An automatic grease cartridge rides on the carriage of a robot track and needs a holder that also passes its grease on. The cartridge lies level and screws in with a G 1/4 stub 10 mm long; it is 125 long, 62 across its ring and weighs 0.32 kg. The grease leaves at right angles to it through a push-in fitting with an M6 thread 5.5 long. Two M6 threads in the carriage's top, 38 mm apart in the direction in which the grease leaves, take the holder. It sees 4 m/s² and coolant mist. 150 are needed a year.

The load is trivial, so clearances and passages set the shape. The block is sawn from 6061-T6 flat bar, 30 x 56 x 56, then drilled, tumbled and anodised. The cartridge's port is 38 up, which keeps its 62 mm ring 7 mm above the carriage. The port is tapped 13 deep for the 10 mm stub and drilled on to 24, which leaves about 4 mm at the back. A 5 mm passage from the end face meets it there, with an M6 mouth 8 deep for the fitting. It runs 8 mm off the middle, because a fixing screw stands in the middle plane; about 2 mm of wall remains between them. The two fixing screws go down through the full height, with sunk heads, so the block needs no flange. No plugs are needed, as both passages are blind and meet inside.

The model, in FreeCAD:

```python
"""Lubricator block."""

import math
import FreeCAD as App
import Part
from FreeCAD import Vector

SIDES = (-1, 1)
TAP_DRILL = {4: 3.3, 5: 4.2, 6: 5, 8: 6.8, 10: 8.5, 12: 10.2, 16: 14, 24: 22}
CLEAR = {4: 4.5, 5: 5.5, 6: 6.6, 8: 9, 10: 11, 12: 13.5, 16: 17.5}
COUNTERBORE = {6: (11, 7), 8: (15, 9), 10: (18, 11), 16: (28, 18)}  # diameter, depth
DRILL_ANGLE = 140
MANIFOLD_TAP = 8
POT_UP = 38
POT_THREAD = 13.157
POT_DRILL = 11.8
POT_TAP = 13
POT_DEEP = 24
POT_BLOCK_W, POT_BLOCK_L, POT_BLOCK_H, POT_PITCH = 30, 56, 56, 38
POT_PORT = -8


def bore(d, depth):
    """A cylinder downward from z = 0."""
    return Part.makeCylinder(d / 2, depth, Vector(0, 0, -depth))


def blind_hole(d, depth):
    """The room that a drill leaves, downward from z = 0."""
    point = d / 2 / math.tan(math.radians(DRILL_ANGLE / 2))
    tip = Part.makeCone(0, d / 2, point, Vector(0, 0, -depth - point))
    return bore(d, depth).fuse(tip)


def screw_hole(size, through):
    """The room of a counterbored clearance hole, downward from z = 0."""
    d, deep = COUNTERBORE[size]
    return bore(CLEAR[size], through).fuse(bore(d, deep)).removeSplitter()


def facing(at, way):
    """A place whose z points the given way."""
    return App.Placement(at, App.Rotation(Vector(0, 0, 1), way))


def grease_port(depth):
    """The room of a passage with an M6 mouth, downward from z = 0."""
    return blind_hole(TAP_DRILL[6], depth).fuse(bore(6, MANIFOLD_TAP)).removeSplitter()


block = Part.makeBox(POT_BLOCK_W, POT_BLOCK_L, POT_BLOCK_H, Vector(-POT_BLOCK_W / 2, -POT_BLOCK_L / 2, 0))
for s in SIDES:
    block = block.cut(screw_hole(6, POT_BLOCK_H).translated(Vector(0, s * POT_PITCH / 2, POT_BLOCK_H)))

pot = blind_hole(POT_DRILL, POT_DEEP).fuse(bore(POT_THREAD, POT_TAP)).removeSplitter()
pot_place = facing(Vector(POT_BLOCK_W / 2, 0, POT_UP), Vector(1, 0, 0))
block = block.cut(pot.transformed(pot_place.toMatrix()))

port_place = facing(Vector(POT_PORT, POT_BLOCK_L / 2, POT_UP), Vector(0, 1, 0))
block = block.cut(grease_port(POT_BLOCK_L / 2).transformed(port_place.toMatrix()))

result = block.removeSplitter()
Part.show(result)
```
